A small tracked robot takes its battery from the rear: the pack slides along the hull's floor and plugs onto a socket at its front end. This part guides the pack and holds the socket. Measured forward from the hull's outer rear face, the pack (58 x 58 x 172 mm, 0.83 kg) fills 0 to 172 mm and the rear wall the first 3 mm. The socket, 12 mm long, takes two M3 screws from above at 178 mm, 14 mm each side of the pack's centre line, and its top face lies 60 mm above the floor. The floor is 3 mm 5052 aluminium. A motor ends 34 mm to the right of the centre line, a bearing block stands 44 mm to the left, and the deck's frame is 92 mm above the floor. The robot is driven over kerbs; 40 are needed a year.

The pack needs a guide on both sides, and the socket needs a ceiling. One channel, open at the bottom, gives both. I laser-cut it from 1.5 mm 5052 and bend it twice, with an inside radius equal to the thickness. The same alloy as the floor lets its lower edges be welded down.

Inside it measures 60 x 60 mm, which leaves the pack 1 mm on each side and 2 mm above. Outside it is 63 mm wide, so the motor on the right stays 2.5 mm clear; thicker sheet would eat into that.

It runs from 5 to 190 mm. The rear end stops 2 mm short of the wall, and the front end covers the whole socket, which ends at 184 mm. Two 3.4 mm holes in the roof take the socket's screws.

The model, in OpenSCAD:

```openscad
// Battery hood.
// x runs to the rear from the robot's middle, with the hull's outer rear face at x = 226; y = 0 is the pack's centre line;
// z is the height over the ground, with the floor's top face at z = 65.04.

$fn = 96;
eps = 0.01;

THIN = 1.52;
SHEET = 3.04;
CLEAR_3 = 3.4;
HULL_LOW = 62;
FLOOR_Z = HULL_LOW + SHEET;
BATTERY_L = 172;
BATTERY_END = 226;
HOOD_W = 60;
HOOD_FRONT = 36;
HOOD_REAR = 221;
HOOD_TOP = FLOOR_Z + HOOD_W + THIN;
SOCKET_L = 12;
SOCKET_PITCH = 28;
SOCKET_X = BATTERY_END - BATTERY_L - SOCKET_L / 2;

// A rectangle from low to top, centred on x = 0, with its upper corners rounded.
module arch(w, low, top, r) {
    hull() {
        translate([-w / 2, low]) square([w, top - r - low]);
        for (s = [-1, 1])
            translate([s * (w / 2 - r), top - r]) circle(r);
    }
}

// The section of the folded sheet, open at the floor.
module folded(t, r) {
    difference() {
        arch(HOOD_W + 2 * t, FLOOR_Z, HOOD_TOP, r + t);
        arch(HOOD_W, FLOOR_Z - eps, HOOD_TOP - t, r);
    }
}

module drilled(places, d, depth) {
    for (p = places)
        translate([p[0], p[1], p[2] - depth - eps])
            cylinder(d = d, h = depth + 2 * eps);
}

SOCKET_SCREWS = [for (s = [-1, 1]) [SOCKET_X, s * SOCKET_PITCH / 2, HOOD_TOP]];

module hood() {
    difference() {
        translate([HOOD_FRONT, 0, 0])
            rotate([90, 0, 90])
                linear_extrude(HOOD_REAR - HOOD_FRONT)
                    folded(THIN, THIN);
        drilled(SOCKET_SCREWS, CLEAR_3, THIN);
    }
}

hood();
```
